Design the hinged upper half of a clamp for welding torches with necks of 16 to 18 mm. It opens by hand, at least 90 degrees, so a torch lifts out sideways. We make 300 a year.

The lower jaw's flat top is datum. The jaw is 24 mm wide along the neck and 62 mm long across it. In its middle is a 90-degree vee whose sides would meet 10.3 mm down. A hinge lug, 9 mm wide, 11 mm long and 10 mm high, stands 25 mm to one side. It has a 4.1 mm hole 6 mm above the datum for a 4 mm pin, 24 mm long. On the other side, 24 mm out, an M5 swing bolt with a wing nut pivots up from inside the jaw.

Assume 500 N from the wing nut. The torch gets warm, and gloves are worn.

The cap must centre different necks, and it never closes parallel: it swings about a pin. I mill it from 6061 aluminium, 24 mm wide and 62 mm long like the jaw.

It has a matching 90-degree vee. Closed, the two would hold 14.2 mm, so a 16 mm neck is gripped with the cap about 5 degrees open. The vee is set 0.5 mm nearer the hinge to centre on that neck. An 18 mm neck holds the cap about 13 degrees open and touches only three of the four sides. It is gripped, but can sit about 1 mm off the jaw's centre, so aim the torch after clamping.

At the hinge a 10 mm fork straddles the lug, with the pin pressed into the cap. The lower heel is rounded so it swings past the jaw, and the end face, 6 mm from the pin, then lands flat on the jaw as a stop at 90 degrees.

The other end thins to a 7 mm tail with an open 6.5 mm slot, so the bolt swings away without the nut coming off. The crown is 16 mm high, with 8.4 mm over the rounded root of the vee. Even 500 N × 24.5 mm there gives only 43 MPa.

CAD program (FreeCAD, mm):

```python
"""Torch cap. z = 0 lies on the jaw. The two vees shut to 14.2; on a neck of 16 the cap stands 5 degrees open."""

import FreeCAD as App
import Part
from FreeCAD import Vector

PRESS = 0.02  # a hole for a bought pin (m6) or ring is this much under size
BLEND = 3.5
JAW_W = 24
JAW_L = 62
JAW_CORNER = 2
VEE_DEPTH, VEE_ROOT = 10.3, 6.5  # square vees, for torch necks of 16 to 18
CAP_VEE = 0.5  # the cap's lies nearer the hinge, so that both centre on a neck of 16
HINGE_AT = 25
HINGE_UP = 6
HINGE_PIN = 4
JAW_STUD, JAW_CAP_T, JAW_CAP_TAIL, JAW_CAP_CROWN = -24, 16, 7, 12
FORK_W, FORK_FROM, TAIL_SLOT = 10, 14, 6.5


def prism(points):
    """A section of (y, z) points, drawn out over the width of the jaw."""
    corners = [Vector(-JAW_W / 2, y, z) for y, z in points]
    return Part.Face(Part.makePolygon(corners + corners[:1])).extrude(Vector(JAW_W, 0, 0))


def edges_near(shape, points, reach=2):
    """The edges across the jaw that pass near the (y, z) points."""
    return [e for e in shape.Edges if any((e.CenterOfMass - Vector(0, y, z)).Length < reach for y, z in points)]


def vee(y, z, way):
    """A vee whose mouth lies at z; way is +1 if it goes up into the piece."""
    root = (y, z + way * VEE_DEPTH)
    notch = prism([(y - VEE_DEPTH, z), (y + VEE_DEPTH, z), root])
    return notch.makeFillet(VEE_ROOT, edges_near(notch, [root]))


end, heel = JAW_L / 2, 2 * HINGE_UP
cap = prism([(-end, 0), (end, 0), (end, heel), (JAW_CAP_CROWN, JAW_CAP_T), (-JAW_CAP_CROWN, JAW_CAP_T), (-JAW_CAP_CROWN - 5, JAW_CAP_TAIL), (-end, JAW_CAP_TAIL)])
cap = cap.makeFillet(HINGE_UP + 0.5, edges_near(cap, [(end, 0)]))
cap = cap.makeFillet(BLEND, edges_near(cap, [(-JAW_CAP_CROWN - 5, JAW_CAP_TAIL)]))
cap = cap.makeFillet(JAW_CORNER, edges_near(cap, [(end, heel), (JAW_CAP_CROWN, JAW_CAP_T), (-JAW_CAP_CROWN, JAW_CAP_T), (-end, JAW_CAP_TAIL)]))
cap = cap.cut(vee(CAP_VEE, 0, 1))
cap = cap.cut(Part.makeCylinder((HINGE_PIN - PRESS) / 2, JAW_W, Vector(-JAW_W / 2, HINGE_AT, HINGE_UP), Vector(1, 0, 0)))

fork = Part.makeBox(FORK_W, JAW_L, JAW_CAP_T, Vector(-FORK_W / 2, FORK_FROM, 0))
fork = fork.makeFillet(BLEND, [e for e in fork.Edges if e.BoundBox.ZLength > JAW_CAP_T / 2])
cap = cap.cut(fork)

r, tail = TAIL_SLOT / 2, JAW_STUD - JAW_L / 2
slot_end = Part.Arc(Vector(r, JAW_STUD, 0), Vector(0, JAW_STUD + r, 0), Vector(-r, JAW_STUD, 0)).toShape()
slot_sides = Part.makePolygon([Vector(-r, JAW_STUD, 0), Vector(-r, tail, 0), Vector(r, tail, 0), Vector(r, JAW_STUD, 0)])
slot = Part.Face(Part.Wire([slot_end] + slot_sides.Edges)).extrude(Vector(0, 0, JAW_CAP_T))
cap = cap.cut(slot)

result = cap.removeSplitter()
Part.show(result)
```
